The shaft joins the bell of an outrunner motor to its bearings and carries the propeller. Heights are in mm above the motor's mounting face.

Two bearings of 5 mm bore sit at heights 3 to 8 and 9 to 14; the shaft must slide out of them for service. The bell's hub, bore 5.00, is pressed on from height 15 to 19.3. A propeller with a 5 mm bore and a 7.5 high hub sits on the bell, under an M5 x 0.8 lock nut 5.5 high. From below, an M3 x 6 screw with a 0.5 washer keeps the shaft in. It squeezes a 1 mm O-ring to 0.8 against the lower bearing.

Thrust is 25 N upward at up to 21,500 rpm. Torque passes from bell to propeller through their faces. Expect bent blades and tip-over landings. Count on 8,000 a year, and save weight.

Bearing fit and crash toughness lead me to 420 stainless, turned, hardened and then ground.

The lower journal is 4.99 mm, so it slides in the bearings. A 6.8 mm collar, 1 mm high, rests on the upper bearing's inner ring and sets the bell's height. Above it the seat is 5.03 mm, a 0.03 mm press in the hub. It tapers to 4.95 mm just below the bell's top, so the propeller slips on. The M5 thread starts at height 24, inside the propeller's hub, and ends at 32.6, just above the nut.

The shaft ends at height 2.2, so the washer squeezes the O-ring to exactly 0.8 mm. Even if the ring is lost, the bell can rise no further than that.

A 2.5 mm bore runs right through. It saves weight and is also the tap drill for the M3 thread, which is 6.5 mm deep and leaves a 1 mm wall. A 60 degree countersink at the top gives the grinder a centre. The bore is carried through to height 32.6, since one that stopped 0.7 mm lower would leave a lip there, 2.2 mm across. The grinder needs a centre at both ends, and the straight 3 mm mouth of the M3 thread would give none, so it has a 60 degree countersink too, 3.4 mm across. That leaves a cone 0.2 mm wide all round, clear of the thread, for the centre, and 0.5 mm of flat end face outside it for the washer.

CAD program (CadQuery, mm):

```python
"""Motor shaft."""

import math
import cadquery as cq

BELL_TOP = 19.3
HUB_LOW = 15
STATOR_LOW = 7
STATOR_H = 7
STATOR_TOP = STATOR_LOW + STATOR_H
BEARING_BORE = 5
BEARING_W = 5
BEARING_LEVELS = (3, STATOR_TOP - BEARING_W)
PRESS = 0.03
LEAD_IN = 0.3
JOURNAL_D = BEARING_BORE - 0.01  # the bell slides out of its bearings
ORING_GAP = 0.8
SHAFT_LOW, SHAFT_TOP, COLLAR_D, SHAFT_TAP = BEARING_LEVELS[0] - ORING_GAP, 32.6, 6.8, 6.5
SHAFT_BORE, CENTRE_HOLE = 2.5, 3  # the shaft is hollow
THREAD_CENTRE = 3.4  # the grinder's lower centre, in the mouth of the M3 thread
PROP_SEAT_D, THREAD_FROM = 4.95, 24  # standard propeller shaft: M5 on a 4.95 mm seat


def turned(points):
    """The half section (radius, z) of a round piece, ready to revolve about z."""
    return cq.Workplane("XZ").polyline(points).close()


journal, seat, neck = JOURNAL_D / 2, (BEARING_BORE + PRESS) / 2, PROP_SEAT_D / 2
shaft = turned([
    (0, SHAFT_LOW + THREAD_CENTRE / 2 / math.tan(math.radians(30))),
    (THREAD_CENTRE / 2, SHAFT_LOW),
    (journal - LEAD_IN, SHAFT_LOW),
    (journal, SHAFT_LOW + LEAD_IN),
    (journal, STATOR_TOP),
    (COLLAR_D / 2, STATOR_TOP),
    (COLLAR_D / 2, HUB_LOW),
    (seat, HUB_LOW),
    (seat, BELL_TOP - 0.8),
    (neck, BELL_TOP - 0.3),
    (neck, THREAD_FROM),
    (2.5, THREAD_FROM),
    (2.5, SHAFT_TOP - 0.5),
    (2, SHAFT_TOP),
    (CENTRE_HOLE / 2, SHAFT_TOP),
    (0, SHAFT_TOP - CENTRE_HOLE / 2 / math.tan(math.radians(30))),
]).revolve(360, (0, 0, 0), (0, 1, 0))
shaft = shaft.faces(">Z").workplane(origin=(0, 0, 0)).hole(SHAFT_BORE)
shaft = shaft.faces("<Z").workplane(origin=(0, 0, 0)).hole(3, SHAFT_TAP)

result = shaft
```
